Where a servo's lead leaves the case, it must not chafe, kink or pull on its solder joints.

- Lead: flat ribbon of three cores, 3.9 × 1.3 mm overall.
- Opening: a notch in a wall 1.1 mm thick, 2.6 mm high, 5.3 mm wide at the top and 5.6 mm at its open lower side. A flat-edged cover closes it from below when the case is screwed together.
- From the wall's outer face, a circuit board begins 2.7 mm inward. Outward, stay within 5 mm, since the servo is tilted through a tight panel opening.
- The part is threaded on the lead before assembly, and must then stay in the wall without glue.
- Dry use, 0 to 55 °C; 300,000 a year.

The closing cover can do the gripping if the part is soft and slightly too tall. I mould it in TPE, with a neck 2.9 mm high for the 2.6 mm notch. The 0.3 mm comes out of two walls of 0.8 mm, so they are squeezed by about a fifth, onto the ribbon.

Flanges 0.9 mm thick and 7 mm wide stand on both sides of the wall and hold the part against pull and push. The outer one is 4.2 mm high and covers the notch. The inner one is only 2.6 mm high and ends 2 mm in, clear of the board.

Outside, a sleeve tapers from 6.0 × 3.3 mm to 5.3 × 2.6 mm and ends 3.7 mm from the wall. It spreads the lead's bend and still passes the panel.

The slot for the ribbon is 3.9 × 1.3 mm and runs straight through, so one blade on a slide forms it.

The part in CadQuery (millimetres):

```python
"""Grommet. Its origin lies on the lead, in the outer face of the case."""

import math
import cadquery as cq

BODY_L = 40.7
BODY_W = 19.7
LOW_SEAM = 4.5
DRAFT = 0.5
WALL = 1.1
CORE_D = 1.3
NECK_W, NECK_H, GROMMET_TIP = 5.3, 2.6, -24
FLANGE_W, FLANGE_H, FLANGE_T, GROMMET_R = 7, 4.2, 0.9, 0.4
NECK_SQUEEZE = 0.3  # the seam squeezes the neck's walls by a fifth, onto the lead
LEAD_Z = LOW_SEAM + NECK_H / 2


def lean(height, draft=DRAFT):
    return height * math.tan(math.radians(draft))


def case_size(z):
    """Length and width of the case at height z: it is widest at the low seam."""
    shrink = lean(abs(z - LOW_SEAM))
    return BODY_L - 2 * shrink, BODY_W - 2 * shrink


def rounded_rect(width, height, radius):
    return cq.Sketch().rect(width, height).vertices().fillet(radius)


tip = GROMMET_TIP + case_size(LEAD_Z)[0] / 2

grommet_bore = (
    cq.Workplane("YZ", origin=(WALL + FLANGE_T, 0, 0))
    .slot2D(3 * CORE_D, CORE_D)
    .extrude(tip - WALL - FLANGE_T)
)

grommet = (
    cq.Workplane("YZ", origin=(tip, 0, 0))
    .placeSketch(
        rounded_rect(NECK_W, NECK_H, 2 * GROMMET_R),
        rounded_rect(NECK_W + 0.7, NECK_H + 0.7, 2 * GROMMET_R).moved(cq.Location((0, 0, -FLANGE_T - tip))),
    )
    .loft()
)
for x, length, width, height in ((-FLANGE_T, FLANGE_T, FLANGE_W, FLANGE_H), (0, WALL, NECK_W, NECK_H + NECK_SQUEEZE), (WALL, FLANGE_T, FLANGE_W, NECK_H)):
    # flange, neck and inner flange
    grommet = grommet.union(
        cq.Workplane("YZ", origin=(x, 0, 0))
        .placeSketch(rounded_rect(width, height, GROMMET_R))
        .extrude(length)
    )

result = grommet.cut(grommet_bore)
```
